A laser scanner hangs under a drone. Its front and floor are one piece, which carries the drive; this part closes the sides, back and top and carries everything. Datum: where the head's axis leaves the floor; y toward the back, z up.

- Above: a plate at z 80, M3 screws at x ±39, y -38 and 45, reaching in 7 mm.
- Front piece: front at y -50.5 where it meets the floor, leaning out 3.5 degrees to y -54.4 at z 80; floor falling 18 degrees toward the back, 26 mm bend. Its side rims are 4 mm thick, the wall between them 2 mm. M3 threads for the sides at (y, z) 22.1, 3.3 and -15.9, 15.7.
- Inside: a deck 89 mm wide; the motor reaches z 76.
- Camera: top at z -27, M3 threads at x ±24, y 67.
- Side toward +x: 12 mm connector at y 35, z 57; 8 mm one at y 37, z 39.
- The scanner weighs up to 1.5 kg; landings 3 g; drizzle.
- 2,000 a year.

The shell carries 1.5 kg, 44 N at 3 g, through threads that are undone for service, so I want metal threads in a thin wall. A380 die casting gives both at 2,000 a year, provided the die stays simple.

So the shell is a bowl, open below and in front, with 1.8 mm walls and sides drafted by 1 degree. It leaves the die without slides. Side holes and connector holes are drilled in a jig afterwards.

At its foot it is 96 mm wide, and it still clears the 89 mm deck higher up. The lower rim follows the front piece and stands on its rims. This joint is a plain butt with no lip or gasket, and along the roof's front edge it faces up, so bare it doesn't keep drizzle out. I therefore close it from outside with a 3 mm bead of neutral-cure silicone. The bead runs along the roof, down both sides, then along the foot and round the back corners to the heel, because water runs down the sides onto the seam there too. The heel covers the rest. The bead is cut to take the shell off, and renewed each time the shell goes back on. Four bosses under the roof, 7 mm high in all, take the plate's screws at full depth.

The back runs down in a hollow heel, 78 mm wide, to meet the camera. Its roof slopes at 45 degrees. Two wells let the camera's screws go in from above onto seats 2.5 mm thick.

CAD program (CadQuery, mm):

```python
"""Scanner shell."""

import cadquery as cq
from math import hypot, radians, tan

M3_CLEAR = 3.4
CAST_DRAFT = 1
SHUT_OFF = 3.5
PLATE_T = 2
DECK_Z = 497
BELLY_Z = DECK_Z - PLATE_T
DAMPER_H = 28
CLAMP_STEM = 19
DAMPER_SEAT = 2
RAIL_Z = BELLY_Z - DAMPER_SEAT - DAMPER_H - CLAMP_STEM
MOUNT_T = 3
CAGE_H = 43
MOUNT_TOP = RAIL_Z - CLAMP_STEM
CAGE_Z = MOUNT_TOP - MOUNT_T - CAGE_H
RELEASE_Z = CAGE_Z - MOUNT_T
SHOE_H = 27
SPACER_H = 15
ADAPTER_Z = RELEASE_Z - SHOE_H - MOUNT_T
PAYLOAD_Z = ADAPTER_Z - SPACER_H - MOUNT_T
PORT_HOLE = 12.2
SMALL_PORT_HOLE = 8.2
SCANNER_AT = (0, -46, 250)
SCANNER_TILT = 18
SCANNER_W, SCANNER_FRONT, SCANNER_BACK, SCANNER_R, SHELL_FOOT, SCANNER_WALL = 96, -50.5, 54, 26, -17, 1.8
FASCIA_T = 4
FASCIA_WALL = 2
FASCIA_RIM = (41, 44)
BOSS_D = 6
BOSS_H = 7
SCANNER_TOP = PAYLOAD_Z - SCANNER_AT[2]
SCANNER_HOLES = [(x, y) for x in (-39, 39) for y in (-38, 45)]
DECK_POSTS = [(x, y) for x in (-40, 40) for y in (-20, 20)]
SIDE_SCREW_Z = 10
SCANNER_PORT = (35, 57)
CAMERA_PORT = (37, 39)
CAMERA_TOP = -27
HEEL_W, HEEL_FRONT, HEEL_BACK, HEEL_SKIRT, HEEL_TOP = 78, 56, 78, 5, 4  # the shell's back runs down onto the camera
CAMERA_SCREWS, CAMERA_SEAT = [(-24, 67), (24, 67)], 2.5


def at(place, x=0, y=0, z=0):
    """A point of a place, in the frame that holds it."""
    return (place * cq.Location((x, y, z))).toTuple()[0]


def on_flank(y, z, side=1):
    """A place on the scanner's drafted flank, whose z points outward."""
    return cq.Plane(
        origin=(side * (SCANNER_W / 2 - (z - SHELL_FOOT) * CAST_LEAN), y, z),
        xDir=(0, 1, 0),
        normal=(side, 0, CAST_LEAN),
    )


TILT = cq.Location((0, 0, 0), (1, 0, 0), -SCANNER_TILT)
CAST_LEAN, SHUT_LEAN = [tan(radians(angle)) for angle in (CAST_DRAFT, SHUT_OFF)]
SIDE_SCREWS = [on_flank(*at(TILT, x, y, SIDE_SCREW_Z)[1:], x / abs(x)) for x, y in DECK_POSTS]


def rod(d, z0, z1, places, draft):
    """Round bosses, d across at z0, which narrow toward z1 by their draft."""
    height = abs(z1 - z0)
    cone = cq.Solid.makeCone(d / 2, d / 2 - height * tan(radians(draft)), height, dir=cq.Vector(0, 0, z1 - z0))
    return cq.Workplane("XY", origin=(0, 0, z0)).pushPoints(places).eachpoint(lambda loc: cone.moved(loc), True)


def inset(points, by):
    """A convex outline with each side moved in by its own distance."""
    sides = []
    for (x0, y0), (x1, y1), d in zip(points, points[1:] + points[:1], by):
        nx, ny = (y0 - y1) / hypot(x1 - x0, y1 - y0), (x1 - x0) / hypot(x1 - x0, y1 - y0)
        sides.append((nx, ny, nx * x0 + ny * y0 + d))
    return [((c * e - b * f) / (a * e - b * d), (a * f - c * d) / (a * e - b * d)) for (a, b, c), (d, e, f) in zip(sides[-1:] + sides, sides)]


def scanner_side(skin=0, past=0):
    """The body seen from the side, less a skin on its front and underside."""
    back, top = SCANNER_BACK + past, SCANNER_TOP + past
    chin, tail = [-y * tan(radians(SCANNER_TILT)) for y in (SCANNER_FRONT, back)]
    corners = [(SCANNER_FRONT - (top - chin) * SHUT_LEAN, top), (SCANNER_FRONT, chin), (back, tail), (back, top)]
    points = inset(corners, [skin, skin, 0, 0])
    return (
        cq.Sketch()
        .polygon(points + points[:1])
        .vertices(cq.selectors.NearestToPointSelector((*points[1], 0)))
        .fillet(SCANNER_R - skin)
        .reset()
    )


def fascia_room(past):
    """All that lies behind and above the fascia's wall and its two rims."""
    half = [(FASCIA_RIM[0], FASCIA_WALL), (FASCIA_RIM[1], FASCIA_T), (SCANNER_W, FASCIA_T)]
    rows = sorted(half + [(-x, skin) for x, skin in half])
    sections = [scanner_side(skin, past).moved(cq.Location((0, 0, x))) for x, skin in rows]
    return cq.Workplane("YZ").placeSketch(*sections).loft(ruled=True)


def shell_body(wall=0):
    """The shell's sides, back and top, drafted from its lowest corner."""
    front, back = SCANNER_FRONT - 40, SCANNER_BACK - wall
    footprint = cq.Sketch().rect(SCANNER_W - 2 * wall, back - front).vertices().fillet(5.5 - wall).reset()
    return (
        cq.Workplane("XY", origin=(0, (front + back) / 2, SHELL_FOOT))
        .placeSketch(footprint)
        .extrude(SCANNER_TOP - wall - SHELL_FOOT, taper=CAST_DRAFT)
        .faces(">Z")
        .edges()
        .fillet(SCANNER_WALL + 1 - wall)
    )


def heel_body(wall=0):
    """A wedge with a roof at 45 degrees, on the shell's back."""
    knee, eave = CAMERA_TOP + HEEL_SKIRT, HEEL_BACK - wall - 1.5 * CAST_LEAN * HEEL_SKIRT
    top = HEEL_TOP - 0.4 * wall
    foot_half = HEEL_W / 2 - wall
    top_half = foot_half - 2 * CAST_LEAN * (top - CAMERA_TOP)
    flanks = (
        cq.Workplane("XZ")
        .polyline([(-foot_half, CAMERA_TOP), (foot_half, CAMERA_TOP), (top_half, top), (-top_half, top)])
        .close()
        .extrude(2 * HEEL_BACK, both=True)
    )
    return (
        cq.Workplane("YZ")
        .polyline([
            (SCANNER_BACK - 10, CAMERA_TOP),
            (HEEL_BACK - wall, CAMERA_TOP),
            (eave, knee - 0.4 * wall),
            (eave + knee - HEEL_TOP, top),
            (SCANNER_BACK - 10, top),
        ])
        .close()
        .extrude(HEEL_W, both=True)
        .intersect(flanks)
        .edges()
        .filter(lambda e: e.Center().y > SCANNER_BACK and e.Center().z > CAMERA_TOP + 1)
        .fillet(SCANNER_WALL + 1.5 - wall)
    )


def heel_room():
    back = SCANNER_BACK + 1
    shell_back = (
        cq.Workplane("YZ")
        .polyline([
            (0, HEEL_TOP),
            (0, SHELL_FOOT),
            (back - (HEEL_TOP - SHELL_FOOT) * tan(radians(2.5)), SHELL_FOOT),
            (back, HEEL_TOP),
        ])
        .close()
        .extrude(SCANNER_W, both=True)
    )
    return (
        heel_body(SCANNER_WALL)
        .cut(shell_back)
        .cut(rod(12.4, HEEL_TOP, CAMERA_TOP, CAMERA_SCREWS, draft=2))  # walls of the screws' wells
    )


def over_shell_rim():
    """All that lies above the shell's rim, which stands on the fascia and on the camera."""
    high, far = HEEL_TOP - CAMERA_TOP, 2 * HEEL_BACK
    over_camera = (
        cq.Workplane("YZ")
        .polyline([(HEEL_FRONT, CAMERA_TOP), (far, CAMERA_TOP), (far, HEEL_TOP), (HEEL_FRONT - high * SHUT_LEAN, HEEL_TOP)])
        .close()
        .extrude(SCANNER_W, both=True)
    )
    return fascia_room(HEEL_BACK).union(over_camera)  # a butt joint, sealed from outside with a 3 mm bead of silicone


def shell_casting():
    return (
        shell_body()
        .union(heel_body())
        .cut(heel_room())
        .cut(shell_body(SCANNER_WALL))
        .intersect(over_shell_rim())
        .union(rod(BOSS_D, SCANNER_TOP - BOSS_H, SCANNER_TOP - 1, SCANNER_HOLES, draft=-2))
        .cut(rod(7, CAMERA_TOP + CAMERA_SEAT, HEEL_TOP, CAMERA_SCREWS, draft=-2.5))
    )


part = (
    shell_casting()
    .cut(cq.Workplane("XY", origin=(0, 0, SCANNER_TOP)).pushPoints(SCANNER_HOLES).circle(3 / 2).extrude(-BOSS_H))
    .cut(cq.Workplane("XY", origin=(0, 0, CAMERA_TOP)).pushPoints(CAMERA_SCREWS).circle(M3_CLEAR / 2).extrude(CAMERA_SEAT))
)
for d, place in (*[(M3_CLEAR, p) for p in SIDE_SCREWS], (PORT_HOLE, on_flank(*SCANNER_PORT)), (SMALL_PORT_HOLE, on_flank(*CAMERA_PORT))):
    part = part.cut(cq.Workplane(place).workplane(offset=1).circle(d / 2).extrude(-SCANNER_WALL - 2))

result = part
```
